- Gear wheel in a servo's third reduction stage, 5.1:1, fixed to the pinion that drives the output.
- Datum: z = 0 at the shoulder on that pinion, where this wheel seats.
- Its pinion: 15 teeth, module 0.4, shift +0.4, turned down above the shoulder to 6.48 mm over a length of 3 mm. The tool leaves a small radius at the shoulder.
- Driver: 10 teeth, module 0.3, shift +0.5, hardened, 9.15 mm away, from below z 0 to z 3.
- Room: another gear's face at z -0.35, the case ceiling at z 3.3, and a turning collar of 3.4 mm radius, 11.4 mm away.
- Torque 1.14 N m at stall, at up to 350 rpm when free.
- Bore errors and cold may bring the centres about 0.04 mm closer; it must not bind.
- 1,500 a year, greased, -40 to 60 °C.

At stall the teeth carry 1.14 / 0.00765 = 149 N from a very small pinion, so flank pressure rules. The wheel is 16MnCr5, hobbed and case-hardened, and uses the full 3 mm of seat.

The 51 teeth have a profile shift of -0.5, the opposite of the driver's, which keeps the centres at 9.15 mm. Backlash is 0.05 mm, half of it taken from this wheel. The tips are also lowered to 15.55 mm, since thinner teeth alone would still let them touch the driver's root fillets. That diameter passes the turning collar by 0.2 mm.

The hole is broached to the form of the pinion's turned-down teeth, with 0.02 mm of play. All 15 teeth centre and drive the wheel, and no key weakens it. On the lower face a countersink reaches 0.15 mm past the grooves. It leads the pinion in and clears the radius, so the wheel sits flat on the shoulder.

The part in build123d (millimetres):

```python
"""Third wheel."""

import math
from collections import namedtuple
from build123d import *

Gear = namedtuple("Gear", "module teeth shift thinning topping", defaults=[0])
PRESSURE_ANGLE, FEW_TEETH, TIP_CUT = 20, 12, 0.05  # a small pinion's tips are shortened for each tooth that it lacks, in modules
STAGES = [(Gear(module, small, shift, thinning), Gear(module, large, -shift, round(backlash - thinning, 3), topping))
          for module, small, large, shift, thinning, backlash, topping in [
              (0.3, 8, 44, 0.6, 0.02, 0.1, 0), (0.3, 15, 46, 0.5, 0.02, 0.05, 0.025),
              (0.3, 10, 51, 0.5, 0.025, 0.05, 0.025), (0.4, 15, 42, 0.4, 0.02, 0.04, 0.015)]]
(MOTOR_PINION, WHEEL_1), (PINION_1, WHEEL_2), (PINION_2, WHEEL_3), (PINION_3, OUTPUT_WHEEL) = STAGES
WHEEL_3_WIDTH = 3
Hub = namedtuple("Hub", "spline pilot")
HUB_3 = Hub(6.5, 5.8)
SPLINE_PLAY = 0.02
SPLINE_MOUTH = 0.15  # the wheel's countersink reaches past its grooves, to clear the turned radius at the shoulder
UP = (Align.CENTER, Align.CENTER, Align.MIN)


def tip_d(gear):
    return gear.module * (gear.teeth + 2 + 2 * gear.shift - 2 * TIP_CUT * max(0, FEW_TEETH - gear.teeth)) - 2 * gear.topping


def root_d(gear):
    return gear.module * (gear.teeth - 2.5 + 2 * gear.shift)


def half_tooth(gear, radius):
    """Half the angle of an involute tooth at a radius."""
    alpha, pitch_r = math.radians(PRESSURE_ANGLE), gear.module * gear.teeth / 2
    thickness = gear.module * (math.pi / 2 + 2 * gear.shift * math.tan(alpha)) - gear.thinning
    involute = lambda a: math.tan(a) - a
    return thickness / (2 * pitch_r) + involute(alpha) - involute(math.acos(min(1, pitch_r * math.cos(alpha) / radius)))


def teeth_outline(gear, outer=None, inner=None):
    """A spur gear's section with a tooth on +X and rounded roots; outer and inner cut it to a spline."""
    tip, root = (outer or tip_d(gear)) / 2, (inner or root_d(gear)) / 2
    base = gear.module * gear.teeth / 2 * math.cos(math.radians(PRESSURE_ANGLE))
    foot = root if inner else max(base, root + 0.55 * gear.module)
    flank, pitch = [foot, foot + 0.4 * (tip - foot), tip], 2 * math.pi / gear.teeth
    polar = lambda r, a: (r * math.cos(a), r * math.sin(a))
    half = lambda r: half_tooth(gear, r)
    with BuildSketch() as outline:
        with BuildLine():
            for middle in (k * pitch for k in range(gear.teeth)):
                for side in (-1, 1):
                    ThreePointArc(*[polar(r, middle + side * half(r)) for r in flank])
                ThreePointArc(*[polar(tip, middle + side * half(tip)) for side in (-1, 0, 1)])
                ThreePointArc(polar(foot, middle + half(foot)), polar(root, middle + pitch / 2),
                              polar(foot, middle + pitch - half(foot)))
        make_face()
    return outline.sketch


def spline_hole(pinion, hub):
    return teeth_outline(pinion._replace(thinning=pinion.thinning - SPLINE_PLAY), hub.spline, hub.pilot)


def spline_mouth(hub, z, from_top=True):
    """The countersink that leads a pinion into its wheel."""
    with BuildPart() as cone:
        with Locations(Location((0, 0, z), (180 if from_top else 0, 0, 0))):
            Cone(hub.spline / 2 + SPLINE_MOUTH, 0, hub.spline / 2 + SPLINE_MOUTH, align=UP)
    return cone.part


gear = WHEEL_3
width = WHEEL_3_WIDTH
on_pinion = PINION_3
hub = HUB_3
from_top = False

with BuildPart() as part:
    with BuildSketch():
        add(teeth_outline(gear))
        add(spline_hole(on_pinion, hub), mode=Mode.SUBTRACT)
    extrude(amount=width)
    add(spline_mouth(hub, width if from_top else 0, from_top), mode=Mode.SUBTRACT)

result = part.part
```
